- One of four uprights in a welded floor stand that carries a robot arm.
- Welded to a floor plate below and a top plate above; their faces are parallel and 355 mm apart.
- Its centre line stands 150 mm and 135 mm from the robot's vertical axis. Cross rails and gussets are cut to suit it.
- Each plate has an 8 mm vent hole, 20 mm from the leg's centre line in both directions toward the robot's axis. It must open into any hollow in the leg.
- Peak loads: 5.7 kN along the leg and 1.5 kN sideways, reversing. Sway shows up at the robot's hand, so stiffness matters more than strength.
- Indoors, with coolant about.
- 1,600 a year.

The leg has to be stiff both ways, weld easily and give flat faces to rails and gussets. A square tube does all three, and the saw is the only machine it needs.

I take 80 × 80 × 4 mm in S235, cut square to 355 mm. With both ends held, 1.5 kN sideways moves the top by 1,500 × 355³/(12 × 210,000 × 1.11 × 10⁶) = 0.024 mm in bending. The leg is short, so shear counts too: the two walls that carry it have about 590 mm², and add 1,500 × 355/(81,000 × 590) = 0.011 mm. That makes 0.035 mm, before the rails help. The stress is about 10 MPa from bending and 5 MPa from the load along it, far below the 235 MPa yield.

The hollow reaches 36 mm from the centre line, so the vent holes at 20 mm open into it, and the leg itself needs no drilling.

CAD program (FreeCAD, mm):

```python
"""Leg, upright along Z. The origin is on its own centre line, halfway up, not on the robot's axis."""

import FreeCAD as App
import Part
from FreeCAD import Vector

PEDESTAL_H = 400
FLOOR_PLATE, TOP_PLATE = (710, 660, 20), (450, 410, 25)
TUBE = 80
TUBE_WALL = 4
TUBE_R = 8
LEG_L = PEDESTAL_H - FLOOR_PLATE[2] - TOP_PLATE[2]
length = LEG_L


def rounded_bar(width, radius):
    """Square bar with rounded upright edges, centred on the origin."""
    bar = Part.makeBox(width, width, length, Vector(-width / 2, -width / 2, -length / 2))
    upright = [e for e in bar.Edges if abs(e.BoundBox.ZLength - length) < 0.01]
    return bar.makeFillet(radius, upright)


tube = rounded_bar(TUBE, TUBE_R).cut(rounded_bar(TUBE - 2 * TUBE_WALL, TUBE_R - TUBE_WALL))

result = tube
Part.show(result)
```
